- Runs inside a steel channel and carries one corner of a scissor lift.
- The channel is 39 mm high inside, with a rounded root between web and flanges. Its web has a slot for the pin.
- The pin is a nickel-plated steel sleeve of 11.95 mm. From the web's inner face it offers 14.5 mm of length, up to a bolt's flange.
- The welded channels vary in width, so the roller must be free to shift along the pin.
- Radial load 600 N; travel 103 mm at about 5 mm/s.
- Damp, dusty air up to 45 °C, and nobody will grease it.
- 80 a year.

Slow rolling without grease suits acetal on a smooth steel pin, and acetal hardly swells in damp air. The bore sees only 600/(12 x 12) = 4.2 MPa, so it needs no bush. I turn the roller from bar and ream the bore to 12 mm.

The outside is 38.3 mm. That leaves 0.7 mm in the channel, so the roller touches one flange at a time and can roll. Warming by 30 K adds only about 0.13 mm.

It is 12 mm wide, which leaves 2.5 mm along the pin for the channels' spread. Chamfers of 2 mm on both rims clear a root radius of up to 2 mm even when the roller lies against the web; 8 mm of tread remain. A channel with a 3 mm wall often has about 3 mm there, so measure the root before turning: if its radius is larger than 2 mm, the chamfers must be made as large as it. Both ends are alike, so it can't be fitted the wrong way round.

The model, in build123d:

```python
"""Roller."""

from functools import cache
from build123d import *

RAIL_H = 45
RAIL_T = 3
BUSH = (12, 14, 12)
ROLLER_D, ROLLER_W, ROLLER_EDGE = RAIL_H - 2 * RAIL_T - 0.7, 12, 2  # its chamfers clear a root radius of up to 2 in the channel
ADD = Mode.ADD


def outline(corners, plane=Plane.XY):
    """A sketch through corners (u, v); a third number chamfers that corner, or rounds it if negative."""
    points = []
    for k, corner in enumerate(corners):
        here = Vector(corner[:2])
        if len(corner) > 2 and corner[2] > 0:
            points += [here + (Vector(corners[n % len(corners)][:2]) - here).normalized() * corner[2] for n in (k - 1, k + 1)]
        else:
            points.append(here)
    if sum(a.cross(b).Z for a, b in zip(points, points[1:] + points[:1])) < 0:
        points.reverse()
    with BuildSketch(plane) as sketch:
        Polygon(*points, align=None)
        for u, v, size in (c for c in corners if len(c) > 2 and c[2] < 0):
            fillet(sketch.vertices().sort_by_distance((u, v, 0))[0], -size)
    return sketch.sketch


def turned(*corners, mode=ADD):
    """Revolves a profile of (radius, z) corners about Z."""
    revolve(outline(corners, Plane.XZ), Axis.Z, mode=mode)


@cache
def make_roller():
    with BuildPart() as roller:
        turned((BUSH[0] / 2, 0, 0.3), (ROLLER_D / 2, 0, ROLLER_EDGE), (ROLLER_D / 2, ROLLER_W, ROLLER_EDGE), (BUSH[0] / 2, ROLLER_W, 0.3))
    return roller.part


result = make_roller()
```
